A spigot under the base plate of a small aircraft lets the tail, with the battery inside, twist on and off by hand. Datum: body axis and the plate's rear face; depths in mm.

- Plate: 6 thick, with 3.2 mm holes at radius 31, at 30, 150 and 270 degrees, that lead to M3 threaded standoffs on its front face. Four screw heads, 5.7 across and 1.65 high, at (±15.25, ±15.25).
- Tail: bore radius 35.5. Three 6 mm pins at depth 7, between radii 32.3 and 34.8, at 37, 157 and 277 degrees when locked. Latch groove at 105 degrees, 0.9 deep. A 2.4 wide index rib at 228 degrees reaches in to radius 33.6.
- The tail can rise 0.6. Foam pushes it rearward.
- Battery: corners at radius 32, front end at depth 10, turning with the tail.
- A 22 mm foam pad sits on the plate's centre. Two 6.3 mm leads pass at (±5.5, 26); they allow 20 degrees of twist. Their plug, 21 by 11, already hangs from them when the ring goes on, and must pass through it. Their grommet's lip, 25 by 14, stands 1 proud of the plate.
- Load: 40 N rearward.
- Yearly need: 200.

The pins pull on small hooks along the axis, which is the weak direction of a filament print. I sinter the ring from PA12 powder, which is nearly as strong across its layers.

The wall runs from radius 32.6 to 35.2, between the battery's corners and the tail. Each J-slot has a funnel, a ramp, 16 degrees of travel and a seat 0.3 mm deep, into which the foam presses the pin. If two hooks share the 40 N, they see under 10 MPa.

The latch is a tongue about 24 mm long with a ridge near its tip. Bending in by 0.8 mm strains it by about 0.7%. One gap in the wall admits the index rib, so the tail fits one way only.

A 1.5 mm bulkhead covers the plate's screw heads and stops the battery 2.5 mm past its rest. Four sockets fit over those heads and locate the ring. Its own screws enter by keyholes.

The part in FreeCAD (millimetres):

```python
"""Lock ring. The tail's spigot under the main plate: three J-slots, a click, and the battery's front stop. Its origin lies on the body's axis in the plate's rear face, and depths run toward -z; SEAM_Z and PIN_Z are heights above the tail's rear end"""

import math
import FreeCAD as App
import Part
from FreeCAD import Vector

BODY_R = 37.5
ARM_ANGLES = (45, 135, 225, 315)
SEAM_Z = 135
GAP = 0.3  # play between a print and its neighbour
WALL = 1.2
LEAD_IN = 0.5
M3_CLEAR = 3.4
BOSS_D = 8.6
STACK_SQUARE = 30.5  # standard M3 pattern of FPV boards
POST_R = 31
POST_ANGLES = (30, 150, 270)
LEAD_Y = 26
LEAD_PITCH = 11
LEAD_SLOT_W, LEAD_GROMMET_LIP = 12, 1  # the slot passes the battery plug
SEAM_GAP = 0.6
PIN_Z = 128
PIN_PAST = 7
PIN_D = 6
BAND_R = 35.5
RING_R, RING_BORE_R, RING_H, RING_FLOOR = BAND_R - GAP, 32.6, 15, 2.4
LOCK_TWIST, LOCK_LIFT, RAIL_RAMP, FUNNEL_W = 16, 0.3, 0.9, 2  # the pins sink LOCK_LIFT into their seats
SLOT_R, SLOT_PLAY = 31.9, 0.1
HEAD_WAY_D, HEAD_WAY_H, KEYHOLE_L = 6, 2, 1.5  # the ring screws go in by keyholes, which leave the hooks their whole wall
BULKHEAD_R, BULKHEAD_T, SPOKE_FROM, SPOKE_TO, BUTTRESS_SPAN = 25.5, 1.5, -10, 38, 12
TONGUE_ROOT, TONGUE_TIP, TONGUE_GAP, TONGUE_DROP = POST_ANGLES[0] + SPOKE_TO, 109, 5, 1.5  # it trails as the tail opens
CLICK_ANGLE, CLICK_BITE, CLICK_FLANK, CLICK_TIP, CLICK_H, CLICK_LEAD = 105, 0.8, 30, 0.6, 10, 3  # the bite outlasts the tail's play and both prints' scatter
KEY_ANGLE = 228
KEY_PLAY = 6
PACK_FLOAT = 2.5
CUSHION_FITTED = 10
CUSHION_ROOM = 24
ORIGIN, UP = Vector(0, 0, 0), Vector(0, 0, 1)


def polar(r, angle):
    return r * math.cos(math.radians(angle)), r * math.sin(math.radians(angle))


STACK = [polar(STACK_SQUARE / math.sqrt(2), a) for a in ARM_ANGLES]


def polygon(*points):
    return Part.Face(Part.makePolygon([Vector(*p) for p in points + points[:1]]))


def sector(inner, outer, start, end, z=0.0):
    """A piece of a ring about z, between two angles."""
    a, b, c = [Vector(*polar(inner, angle), z) for angle in (start, (start + end) / 2, end)]
    d, e, f = [Vector(*polar(outer, angle), z) for angle in (end, (start + end) / 2, start)]
    sides = (Part.Arc(a, b, c), Part.LineSegment(c, d), Part.Arc(d, e, f), Part.LineSegment(f, a))
    return Part.Face(Part.Wire([s.toShape() for s in sides]))


def radial(angle, r=0.0, z=0.0):
    """A plane that looks outward at this angle, with its y along the body."""
    return App.Placement(Vector(*polar(r, angle), z), App.Rotation(UP, angle + 90) * App.Rotation(Vector(1, 0, 0), 90))


def oval(pitch, width, x=0.0, y=0.0, z=0.0):
    """An oval along x, with this pitch between the centres of its ends."""
    h, r = pitch / 2, width / 2
    a, b, c, d = Vector(x - h, y - r, z), Vector(x + h, y - r, z), Vector(x + h, y + r, z), Vector(x - h, y + r, z)
    sides = (
        Part.LineSegment(a, b), Part.Arc(b, Vector(x + h + r, y, z), c),
        Part.LineSegment(c, d), Part.Arc(d, Vector(x - h - r, y, z), a))
    return Part.Face(Part.Wire([s.toShape() for s in sides]))


def lead_slot(width, z=0.0):
    """An oval of this width round both battery leads."""
    return oval(LEAD_PITCH, width, 0, LEAD_Y, z)


def click_section(z, play=0.0):
    """The click's ridge, or with play its groove, from the tongue's face outward."""
    tip, foot = BAND_R + CLICK_BITE + play, RING_R - GAP
    spread = (tip - foot) / math.tan(math.radians(CLICK_FLANK))
    section = polygon(
        (foot, -CLICK_TIP / 2 - spread, z), (tip, -CLICK_TIP / 2, z), (tip, CLICK_TIP / 2, z), (foot, CLICK_TIP / 2 + spread, z))
    return section.rotated(ORIGIN, UP, CLICK_ANGLE)


pin, half, entry = PIN_Z - SEAM_Z, (PIN_D + SLOT_PLAY) / 2, PIN_PAST + LOCK_TWIST
rail, roof = pin - PIN_D / 2 + LOCK_LIFT, pin + PIN_D / 2 + SEAM_GAP + GAP
stop, reach = PACK_FLOAT - CUSHION_FITTED, BODY_R - SLOT_R

slot = sector(SLOT_R, BODY_R, PIN_PAST, entry, rail).extrude(Vector(0, 0, roof - rail))
# the seat, into which the pads press the pin
seat = oval(PIN_D + SEAM_GAP + GAP - 2 * half, 2 * half).rotated(ORIGIN, UP, 90).extrude(Vector(0, 0, reach))
seat = seat.transformed(radial(PIN_PAST, SLOT_R, (pin - PIN_D / 2 + roof) / 2).toMatrix())
# the way in, with its funnel and the ramp onto the rail
near, mouth = -half - GAP, FUNNEL_W - RING_H
way_in = polygon(
    (half, roof), (half, mouth), (half + FUNNEL_W, -RING_H), (near - FUNNEL_W, -RING_H), (near, mouth), (near, rail - RAIL_RAMP),
    (near - 3 * RAIL_RAMP, rail), (near - 3 * RAIL_RAMP, roof)).extrude(Vector(0, 0, reach))
way_in = way_in.transformed(radial(entry, SLOT_R).toMatrix())
slot = slot.multiFuse([seat, way_in]).removeSplitter()

click = click_section(-TONGUE_DROP).extrude(Vector(0, 0, -CLICK_H))
# the tail's rim rides up this slope
foot = -TONGUE_DROP - CLICK_H
slope = polygon((RING_R - GAP, -BOSS_D, foot), (BODY_R, -BOSS_D, foot), (BODY_R, -BOSS_D, foot + 2 * CLICK_LEAD))
click = click.cut(slope.extrude(Vector(0, 2 * BOSS_D, 0)).rotated(ORIGIN, UP, CLICK_ANGLE))

# the bulkhead covers the stack screws
ring = Part.makeCylinder(BULKHEAD_R, BULKHEAD_T, Vector(0, 0, stop)).rotated(ORIGIN, UP, POST_ANGLES[0])
ring = ring.multiFuse([
    sector(BULKHEAD_R - 1, RING_BORE_R + 1, a + SPOKE_FROM, a + SPOKE_TO, stop).extrude(Vector(0, 0, BULKHEAD_T)) for a in POST_ANGLES])
ring = ring.cut(Part.makeCylinder(CUSHION_ROOM / 2, BULKHEAD_T, Vector(0, 0, stop)))

# the screws' bosses, the tongue's buttress, and four sockets that locate the ring on the stack screws' heads
boss = oval(KEYHOLE_L, BOSS_D, POST_R - KEYHOLE_L / 2, 0, stop).extrude(Vector(0, 0, -stop))
boss = boss.common(Part.makeCylinder(RING_BORE_R + 1, -stop, Vector(0, 0, stop)))
bosses = [boss.rotated(ORIGIN, UP, a) for a in POST_ANGLES]
bosses.append(sector(BULKHEAD_R - 3, RING_BORE_R + 1, TONGUE_ROOT - BUTTRESS_SPAN, TONGUE_ROOT, stop).extrude(Vector(0, 0, -stop)))
bosses += [Part.makeCylinder(BOSS_D / 2, -stop, Vector(x, y, stop)) for x, y in STACK]
ring = ring.multiFuse(bosses).removeSplitter()
ring = ring.cut(lead_slot(LEAD_SLOT_W).extrude(Vector(0, 0, stop)))
for x, y in STACK:
    ring = ring.cut(Part.makeCylinder(HEAD_WAY_D / 2, -stop - BULKHEAD_T, Vector(x, y, stop + BULKHEAD_T)))
    ring = ring.cut(Part.makeCone(HEAD_WAY_D / 2, HEAD_WAY_D / 2 + GAP, GAP, Vector(x, y, -GAP)))

# lead-ins for the tail and for the battery
section = polygon(
    (RING_BORE_R, 0, 0), (RING_R, 0, 0), (RING_R, 0, 2 * LEAD_IN - RING_H), (RING_R - LEAD_IN, 0, -RING_H),
    (RING_BORE_R + WALL, 0, -RING_H), (RING_BORE_R, 0, 2 * WALL - RING_H))
wall = section.rotated(ORIGIN, UP, TONGUE_TIP + TONGUE_GAP).revolve(ORIGIN, UP, 360 - TONGUE_GAP)
wall = wall.cut(sector(RING_BORE_R - 1, RING_R + 1, TONGUE_ROOT, TONGUE_TIP + 1, -TONGUE_DROP).extrude(Vector(0, 0, 2 * TONGUE_DROP)))
ring = ring.fuse(wall).removeSplitter()
ring = ring.fuse(click).removeSplitter()

for a in POST_ANGLES:
    ring = ring.cut(slot.rotated(ORIGIN, UP, a))
ring = ring.cut(sector(SLOT_R, BODY_R, KEY_ANGLE - KEY_PLAY, KEY_ANGLE + LOCK_TWIST + KEY_PLAY, roof).extrude(Vector(0, 0, -RING_H)))
ring = ring.cut(lead_slot(LEAD_SLOT_W + 2 * (LEAD_GROMMET_LIP + GAP)).extrude(Vector(0, 0, -TONGUE_DROP)))

# the keyholes
neck = oval(KEYHOLE_L, M3_CLEAR, POST_R - KEYHOLE_L / 2).extrude(Vector(0, 0, -RING_FLOOR))
r = HEAD_WAY_D / 2
a, b = Vector(POST_R - KEYHOLE_L, -r, -RING_FLOOR), Vector(POST_R, -r, -RING_FLOOR)
c, d = Vector(POST_R, r, -RING_FLOOR), Vector(POST_R - KEYHOLE_L, r, -RING_FLOOR)
sides = (Part.LineSegment(a, b), Part.Arc(b, Vector(POST_R + r, 0, -RING_FLOOR), c), Part.LineSegment(c, d), Part.LineSegment(d, a))
head = Part.Face(Part.Wire([s.toShape() for s in sides])).extrude(Vector(0, 0, -HEAD_WAY_H))
head_way = Part.makeCylinder(r, RING_H, Vector(POST_R - KEYHOLE_L, 0, -RING_FLOOR - RING_H))
keyhole = head_way.fuse(head).removeSplitter()
for angle in POST_ANGLES:
    ring = ring.cut(keyhole.rotated(ORIGIN, UP, angle))
    ring = ring.cut(neck.rotated(ORIGIN, UP, angle))

result = ring.removeSplitter()
Part.show(result)
```
